This part pulls a clamp plate down onto a beam flange, and holds a strut channel up against the same flange. It passes round the channel from below.

Take the underside of the channel as height 0. The channel is 41.3 mm wide and high, with lower corners of 4.8 mm outside radius, and must slide through freely. The clamp plate has two slots, 10.3 mm wide, at 52.5 mm centres. When level, its underside is at 60.35 mm and it is 6.35 mm thick. On top sit 3/8-16 nuts, 8.3 mm high and 14.3 mm across flats.

Tightening puts 3.6 kN in each leg. The worst hanging load raises that to 5 kN. On all but the thickest flanges the plate tilts, and the pull acts up to 7.1 mm off the leg's axis.

Dry indoor air; 12,000 a year.

The nuts fix the rod at 3/8 inch, and the slots fix the legs at 52.5 mm centres. That leaves 43 mm between them, 0.8 mm clear on each side of the channel.

The inside bend radius is 5 mm. It clears the channel's 4.8 mm corners and is just over half the rod, about as tight as this rod bends. The 23MnB4 is bent soft and then hardened to the strength of class 10.9, a yield of at least 940 MPa. Hydrogen from zinc plating can crack steel this hard, so the bolts are baked straight after plating.

With the plate level the nuts end at 75 mm, so legs of 85.7 mm leave 10.7 mm beyond them. Their ends are chamfered 1 mm to start the nuts.

Tilt is the hard case. At 3.6 kN the offset gives 26 Nm, about 580 MPa with the pull added. At 5 kN it gives 36 Nm. On the thread's stress diameter of 8 mm that is about 710 MPa, and the pull adds 100, so the legs see about 810 MPa. Grade 5 yields near 630, so at about 30% over yield its legs would bend. Class 10.9 stays 14% under its yield. Rod of 1/2 inch would bear the load at grade 5, but it doesn't pass the plate's 10.3 mm slots.

The part in CadQuery (millimetres):

```python
"""U-bolt. Legs up; the origin lies on the inside of the base, where the strut sits."""

import cadquery as cq

INCH = 25.4
BOLT_D = 3 / 8 * INCH  # hardened to class 10.9 strength; grade 5 would bend under a tilted plate
TIP_CHAMFER = 1
LEG_SPACING = 52.5
LEG_LENGTH = 3.375 * INCH  # from the inside of the base
U_BEND_R = 5  # inside; half the rod is the least that it bears

leg, base = LEG_SPACING / 2, -BOLT_D / 2
bend = U_BEND_R + BOLT_D / 2

path = (
    cq.Workplane("XZ")
    .moveTo(-leg, LEG_LENGTH)
    .lineTo(-leg, base + bend)
    .tangentArcPoint((bend, -bend))
    .lineTo(leg - bend, base)
    .tangentArcPoint((bend, bend))
    .lineTo(leg, LEG_LENGTH)
    .wire()
)

u_bolt = (
    cq.Workplane("XY", origin=(-leg, 0, LEG_LENGTH))
    .circle(BOLT_D / 2)
    .sweep(path)
    .faces(">Z")
    .edges()
    .chamfer(TIP_CHAMFER)
)

result = u_bolt
```
